Signal leads pass through two holes in a robot's 3 mm metal deck, and the edges would chafe them. A lining is needed for each hole.

- The holes are 12 mm in diameter.
- The leads come with plugs fitted, 10 x 4.2 mm in section, which pass the bare hole first. The lining goes on afterwards, over a lead already in place.
- The thickest lead is flat, about 6.2 x 2.2 mm; the other is three 1 mm wires.
- Fitted from below. Nothing may stand above the deck.
- It must be removable when a lead is changed.
- Outdoors, with vibration. 400 a year.

A closed ring could not go on: the plug is 10 mm wide, and a lining that protects the lead has a smaller bore than that. So this bush is slit down one side. The slit is 3.5 mm wide, and the flat lead enters it edge first, being 2.2 mm thick.

It could also slip back the same way. Left open, the slit would leave 3.5 mm of the deck's edge bare, and either lead could reach it and chafe. So once the bush is in its hole, the slit is filled with neutral-cure silicone over its whole height of 4.5 mm, level with the bore and wiped flush with the deck's top. That puts 1.5 mm of silicone between the lead and the deck's edge. The lead is held against the far side of the bore until the silicone has set, so that it doesn't stick. When a lead is changed, the filling is cut out, and the slit is filled again afterwards.

The bore is 9 mm, which leaves a 6.2 mm lead free to move. Both its ends have 0.5 mm chamfers, so the lead doesn't bend over a sharp edge there.

The body is 11.6 mm in diameter, an easy fit in the 12 mm hole, and 3 mm long, so it ends flush with the deck's top. A flange 16 mm across and 1.5 thick bears against the underside. It sets the depth, and gives a bead of silicone something to hold, which peels off again.

At 400 a year with no mould, it is printed in PETG, standing on its flange, without supports.

CAD program (build123d, mm):

```python
"""Cable bush. Slit, so that it goes over a lead whose plug has passed the bare hole; the slit is filled with silicone once the bush is in place."""

from build123d import *

DECK_T = 3
CABLE_HOLE_D = 9
BUSH_HOLE, BUSH_PLAY, BUSH_FLANGE_D, BUSH_FLANGE_T, BUSH_SLIT = 12, 0.4, 16, 1.5, 3.5  # lines a cable hole from below, flush with the deck
LEAD_IN = 0.5
UP = (Align.CENTER, Align.CENTER, Align.MIN)
DOWN = (Align.CENTER, Align.CENTER, Align.MAX)


def circles_at(part, z, *diameters):
    return [e for e in part.edges().filter_by(GeomType.CIRCLE) if abs(e.arc_center.Z - z) < 0.01 and any(abs(2 * e.radius - d) < 0.01 for d in diameters)]


with BuildPart() as bush:
    Cylinder(BUSH_FLANGE_D / 2, BUSH_FLANGE_T, align=DOWN)
    Cylinder((BUSH_HOLE - BUSH_PLAY) / 2, DECK_T, align=UP)
    Hole(CABLE_HOLE_D / 2)
    chamfer(circles_at(bush, DECK_T, CABLE_HOLE_D) + circles_at(bush, -BUSH_FLANGE_T, CABLE_HOLE_D), LEAD_IN)
    Box(BUSH_SLIT, BUSH_FLANGE_D, 4 * DECK_T, align=(Align.CENTER, Align.MIN, Align.CENTER), mode=Mode.SUBTRACT)

result = bush.part
```
